- Holds a fixed 2 mm pin beside a robot finger's knuckle. A link on that pin curls the outer joint and pulls with up to 65 N.
- Datum: knuckle axis, z outward, y to the back of the hand. The pin stands at y 2.05, z 5.64.
- The part lies on the flat side of a bought gearbox, 16 mm wide, round-ended with 8 mm radius, reaching back to z -18. A 5 mm output hub turns through it at the datum. The gearbox may not be drilled.
- The link, 1.2 mm thick, runs 1.7 mm from the gearbox's side.
- The moving phalanx sweeps round the axis at 9 mm radius.
- The palm has a slot beside the gearbox, 16.3 mm wide and 1.7 mm deep, from the palm's edge at z -10 back to z -18.3.
- 40 a year.

With no holes allowed in the gearbox, the plate needs another way to resist turning. The link's line can pass no further from the plate's middle than the pin itself, 12 mm, so it twists the plate with at most 65 x 0.012 = 0.78 N m. The plate is bonded to the gearbox, and its tail, 16 mm wide and running back to z -18, also sits in the palm's slot. The tail has 0.15 mm of play on each side there, so the bond carries the load alone: over some 360 mm² the pull makes 65 / 360 = 0.2 MPa, and its twist about the bond's middle, 12 mm from the pin, some 0.4 MPa more, where an epoxy bears 10 MPa. Should the bond let go, the slot stops the plate within 3 degrees.

It is 1.5 mm thick, which fits the slot and leaves 0.2 mm to the link. In so thin a piece a pressed pin needs metal. The pull alone makes 65 / (2 x 1.5) = 22 MPa in the hole, but the link's middle lies 1.55 mm beyond the plate's, and the tipping adds 6 x 65 x 1.55 / (2 x 1.5²) = 134 MPa. Together that is 156 MPa at the hole's edge, still below the yield of stainless 304, about 205 MPa.

A small ear of 2.7 mm radius surrounds the pin and reaches 8.7 mm from the axis, inside the phalanx's 9 mm. A 5.2 mm hole clears the hub. The outline is laser-cut and tumbled; the pin's hole is drilled and reamed to 1.98 mm, since a laser edge is too rough for a press fit.

CAD program (CadQuery, mm):

```python
"""Link plate. It carries the link's fixed pin. It is bonded to the gearbox's side, round the output, and its tail sits in the palm's slot.
It is drawn flat about the knuckle axis: x here is the brief's y, y here is its z, and z = 0 is the face on the gearbox."""

import math
import cadquery as cq

PRESS = 0.02
GEARBOX_R = 8
GEARBOX_L = 18
LINK_A = (6, 20)
LINK_PLATE_T = 1.5


def polar(r, angle, u=0, v=0):
    """The point at a radius and angle from (u, v)."""
    return u + r * math.cos(math.radians(angle)), v + r * math.sin(math.radians(angle))


PIN_A = polar(*LINK_A)[::-1]
BOSS_R = 2.7

r = GEARBOX_R

# The boss's flanks are tangent to both the gearbox's round and the boss.
middle = 90 - LINK_A[1]
spread = math.degrees(math.acos((r - BOSS_R) / LINK_A[0]))
right, left = middle - spread, middle + spread

plate = (
    cq.Workplane("XY")
    .moveTo(r, -GEARBOX_L)
    .lineTo(r, 0)
    .threePointArc(polar(r, right / 2), polar(r, right))
    .lineTo(*polar(BOSS_R, right, *PIN_A))
    .threePointArc(polar(BOSS_R, middle, *PIN_A), polar(BOSS_R, left, *PIN_A))
    .lineTo(*polar(r, left))
    .threePointArc(polar(r, (left + 180) / 2), (-r, 0))
    .lineTo(-r, -GEARBOX_L)
    .close()
    .moveTo(0, 0)
    .circle(5.2 / 2)
    .moveTo(*PIN_A)
    .circle((2 - PRESS) / 2)
    .extrude(LINK_PLATE_T)
    # the tail's corners
    .edges("|Z")
    .edges("<Y")
    .fillet(1)
)

result = plate
```
